This is the fixed front part of a robot vacuum's round, 320 mm top deck, a visible face that must come off by hand for service; 500,000 are needed a year. From the deck's centre, with y toward the tail and z up from the ledge it rests on, it ends at y = -28.4 mm and goes round a 104 mm trim ring centred at y = -28, whose 1 mm flange, 112 mm across, lies under its edge; it also surrounds a 75.6 x 16.6 mm key pill at y = -117 and traps the pill's 1.6 mm flange on the shell's roof. It keeps four hinge pins (tops at z = -1.1, at x = ±67 and ±82, y = -42) in open saddles, and the shell offers six 2.55 x 6.6 mm slots at (±56, -68), (±62, -138) and (±120, -88), undercut 8.6 mm down, the first pair toward the tail and the others toward the nose; each slot's undercut wall lies 0.15 mm beyond its point, and the rest of its width behind it.

A large visible plate with many small features underneath suits injection moulding. I choose ABS, from a polished cavity, 2.4 mm thick with a 1 mm radius on the rim.

Six hooks use the shell's slots, so no screw shows. Each is 1.4 mm thick and 8.6 mm long to its barb. It bends 0.55 mm going in, a strain of 1.5 × 1.4 × 0.55/8.6² = 1.6%. The barb's holding face slopes 0.45 mm over its 0.55 mm of grip, so a firm pull releases a hook, but not all six at once. Each pushes back with 2300 × 6 × 1.4³ × 0.55/(4 × 8.6³) = 8 N; on this slope, with a friction of 0.3 to 0.5, that takes 20 to 36 N to pull off, and 120 to 220 N for the six together. The panel is therefore lifted at the edge beside one hook and freed hook by hook.

The pill's opening is 76 x 17 mm at the underside, 0.2 mm clear all round, and widens upward. A 1 mm rebate takes the trim's flange, so the ring sits flush under the plate. Four short ribs end 0.15 mm above the hinge pins: the pins can turn but not climb out. Three more ribs, 1.6 mm high, reach the shell's roof and support the plate when someone presses on it.

The part in CadQuery (millimetres):

```python
"""Front panel. Here z counts from the floor; the ledge that the panel rests on is at z = 79.6."""

from math import radians, tan
import cadquery as cq

BARB, HOOK_T, HOOK_W, RAMP = 0.7, 1.4, 6, 0.45
ROOF = 78
PANEL_UNDER = 79.6
TOP = 82
PANEL_R = 160
SEAM_Y, SEAM_GAP = -28, 0.8
PANEL_HOOKS = [(s * x, y, way) for x, y, way in ((56, -68, 90), (62, -138, -90), (120, -88, -90)) for s in (1, -1)]
PANEL_CATCH = 71
TURRET_AT = (0, SEAM_Y)
TRIM_R = (45, 52)
TRIM_LAP = (4, 1)
PILL = (77, 18)
PILL_Y = -117
HINGE_X = 74.5
HINGE_AT = (-42, 76.5)
HINGE_W = 12
HINGE_PIN = 4


def hook(x, y, toward, root, catch, ramp):
    """A hanging snap hook whose barb, at the height of catch, looks the way of toward; with its ramp it lets go to a firm pull."""
    lean = (root - catch) * tan(radians(1))
    post = (
        cq.Workplane("XY", origin=(-HOOK_T / 2, 0, catch))
        .rect(HOOK_T, HOOK_W)
        .workplane(offset=root - catch)
        .center(-1.5 * lean, 0)
        .rect(HOOK_T + lean, HOOK_W + 2 * lean)
        .loft(ruled=True)
    )
    barb = [(-HOOK_T, 0), (0.15, 0), (BARB, ramp), (BARB, ramp + 0.4), (-0.5, ramp + 2.2), (-HOOK_T, ramp + 2.2)]
    head = (
        cq.Workplane("XZ")
        .polyline([(u, catch - v) for u, v in barb])
        .close()
        .extrude(HOOK_W / 2, both=True)
    )
    return post.union(head).rotate((0, 0, 0), (0, 0, 1), toward).translate((x, y, 0))


under = cq.Workplane("XY", origin=(0, 0, PANEL_UNDER))

# A part of the round top, cut away for the turret, with a rebate for its half of the trim.
panel = (
    cq.Workplane("XY", origin=(0, 0, PANEL_UNDER))
    .circle(PANEL_R)
    .extrude(TOP - PANEL_UNDER)
    .faces(">Z")
    .edges()
    .fillet(1)
)
behind = cq.Workplane("XY", origin=(0, SEAM_Y - SEAM_GAP / 2, PANEL_UNDER - 1)).box(
    340, 200, TOP - PANEL_UNDER + 2, centered=(True, False, False)
)
turret = under.center(*TURRET_AT).circle(TRIM_R[1] + 0.1).extrude(TOP - PANEL_UNDER)
rebate = under.center(*TURRET_AT).circle(TRIM_R[1] + TRIM_LAP[0] + 0.1).extrude(TRIM_LAP[1])
panel = panel.cut(behind).cut(turret).cut(rebate)

pill = (
    cq.Workplane("XY", origin=(0, PILL_Y, PANEL_UNDER))
    .slot2D(PILL[0] - 1, PILL[1] - 1)
    .workplane(offset=TOP - PANEL_UNDER)
    .slot2D(PILL[0] + 0.4, PILL[1] + 0.4)
    .loft(ruled=True)
)
panel = panel.cut(pill)

for h in PANEL_HOOKS:
    panel = panel.union(hook(*h, PANEL_UNDER, PANEL_CATCH, RAMP))

hinge_pads = (
    under.pushPoints([(side * (HINGE_X + s * (HINGE_W / 2 + 2)), HINGE_AT[0]) for s in (1, -1) for side in (1, -1)])
    .rect(1.4, 7)
    .extrude(HINGE_AT[1] + HINGE_PIN / 2 + 0.15 - PANEL_UNDER)
)
side_ribs = under.pushPoints([(110, -34), (-110, -34)]).rect(40, 1.2).extrude(ROOF - PANEL_UNDER)
middle_rib = under.center(0, -96).rect(80, 1.2).extrude(ROOF - PANEL_UNDER)
panel = panel.union(hinge_pads).union(side_ribs).union(middle_rib)

result = panel
```
